In a compact gearmotor the motor drives this wheel, and the wheel carries a steel pinion that drives the next stage. Free speed is 2,800 rpm, both ways; at stall the driver brings 0.0036 N m and this wheel passes on 0.018 N m.

Heights are from the plastic deck under it.

- Driver: 10 teeth of module 0.3, 20°, profile shift +0.4, on centres of 9.75 mm, with full teeth from 0.1 to 1.9 mm. The ratio is 5.5:1. Moulded seats set the centres, which may be 0.07 mm off.
- Pinion: enters from above. Its end has 12 hardened teeth turned to 3.63 mm, full size from 0.35 mm up to a shoulder at 1.55 mm.
- The next gear passes over at 2.25 mm. The whole shaft can float up 0.3 mm.

The case walls are 18 mm apart. Greased for life; 20,000 a year.

There are only 2.25 mm between the deck and the next gear, and the shaft floats, so this is a flat disc without a hub. At 1.2 mm thick it fills the height from 0.35 to 1.55 mm, and floated up it still clears the gear above.

The ratio asks for 55 teeth. A profile shift of -0.4 balances the driver's and gives 16.86 mm over the tips, inside the 18 mm walls.

The driver pushes with 0.0036 / 0.0015 = 2.4 N. Over 1.2 x 0.3 mm that is about 7 MPa before the form factor, so brass C360 is ample, and it turns and hobs quickly.

The bore is a plain reamed 3.6 mm. The pinion's hard teeth are 0.03 mm larger and grip the brass like a knurl; a 0.15 mm lead-in starts them straight. I thin the wheel's teeth by 0.07 mm for backlash, because the moulded centres vary.

The part in build123d (millimetres):

```python
"""First wheel, its underside on z = 0, which is 0.35 above the deck; deck_z and the heights worked out from it count from the foot of the case."""

from math import acos, cos, pi, radians, sin, tan
from typing import NamedTuple
from build123d import *

deck_z = 22.5


class Teeth(NamedTuple):
    """Involute spur teeth; backlash is what the tooth is thinned by on its pitch circle."""

    module: float
    count: int
    shift: float
    backlash: float
    pressure_angle: float = 20

    @property
    def pitch_d(self):
        return self.module * self.count

    @property
    def tip_d(self):
        return self.module * (self.count + 2 + 2 * self.shift)

    @property
    def root_d(self):
        return self.module * (self.count - 2.5 + 2 * self.shift)


first_wheel = Teeth(0.3, 55, -0.4, 0.07)
first_pinion = second_pinion = Teeth(0.3, 12, 0.3, 0.01)  # tips 0.4 modules wide, for their hard case
middle_pin_d = 2
end_play, grease_film = 0.3, 0.05  # each shaft floats between two mouldings, and lies on grease
face_gap = end_play + 0.4  # between gears that overlap; 0.4 is left when one floats up to the other
first_wheel_w = 1.2
second_wheel_w = 1.3
stub_lead = 0.3
edge_break = 0.1
first_z = deck_z + grease_film
first_wheel_z = first_z + stub_lead
second_wheel_z = first_wheel_z + first_wheel_w + face_gap
third_z = output_wheel_z = second_wheel_z + second_wheel_w + face_gap
middle_bore_d = middle_pin_d + 0.03
small_seat_d = 3.6
stub_press = 0.03
stub_mouth = 0.15


class CompoundGear(NamedTuple):
    """A steel pinion whose teeth, turned down to a stub, grip like a knurl in the plain reamed bore of a wheel."""

    pinion: Teeth
    length: float
    bore_d: float
    wheel: Teeth
    wheel_w: float
    seat_d: float
    seat_l: float

    @property
    def stub_d(self):
        return self.seat_d + stub_press

    @property
    def stub_l(self):
        return self.seat_l + stub_lead


first = CompoundGear(first_pinion, third_z - grease_film - first_z, middle_bore_d, first_wheel, first_wheel_w, small_seat_d, first_wheel_w)
UP = (Align.CENTER, Align.CENTER, Align.MIN)


def tooth_gaps(teeth, z=0):
    """All gaps between the teeth, at height z; a tooth is centred on +x."""
    angle = radians(teeth.pressure_angle)
    base_r, root_r, tip_r = teeth.pitch_d / 2 * cos(angle), teeth.root_d / 2, teeth.tip_d / 2 + 0.01
    thickness = teeth.module * (pi / 2 + 2 * teeth.shift * tan(angle)) - teeth.backlash

    def flank(r, side):
        roll = acos(min(base_r / r, 1))
        half_gap = pi / teeth.count - thickness / teeth.pitch_d - (tan(angle) - angle) + (tan(roll) - roll)
        return r * cos(half_gap), side * r * sin(half_gap)

    start_r = max(base_r, root_r)
    with BuildSketch() as gap:
        with BuildLine():
            ThreePointArc(flank(root_r, -1), (root_r, 0), flank(root_r, 1))
            for side in (1, -1):
                if start_r > root_r:
                    Line(flank(root_r, side), flank(start_r, side))
                ThreePointArc(flank(start_r, side), flank((start_r + tip_r) / 2, side), flank(tip_r, side))
                Line(flank(tip_r, side), (tip_r + teeth.module, 0))
        make_face()
    with BuildSketch(Plane.XY.offset(z)) as gaps:
        with PolarLocations(0, teeth.count, start_angle=180 / teeth.count):
            add(gap.sketch)
    return gaps.sketch


gear = first
crown_d = 0
hollow_d = 0
hollow_depth = 0

top_z = hollow_depth + gear.seat_l
with BuildPart() as wheel:
    Cylinder(gear.wheel.tip_d / 2, gear.wheel_w, align=UP)
    extrude(tooth_gaps(gear.wheel), amount=gear.wheel_w, mode=Mode.SUBTRACT)
    if crown_d:
        Cylinder(crown_d / 2, top_z, align=UP)
        chamfer(wheel.edges().group_by(Axis.Z)[-1], edge_break)
        Cylinder(hollow_d / 2, hollow_depth, align=UP, mode=Mode.SUBTRACT)
    with Locations((0, 0, top_z)):
        CounterSinkHole(gear.seat_d / 2, gear.seat_d / 2 + stub_mouth, top_z, 90)

result = wheel.part
```
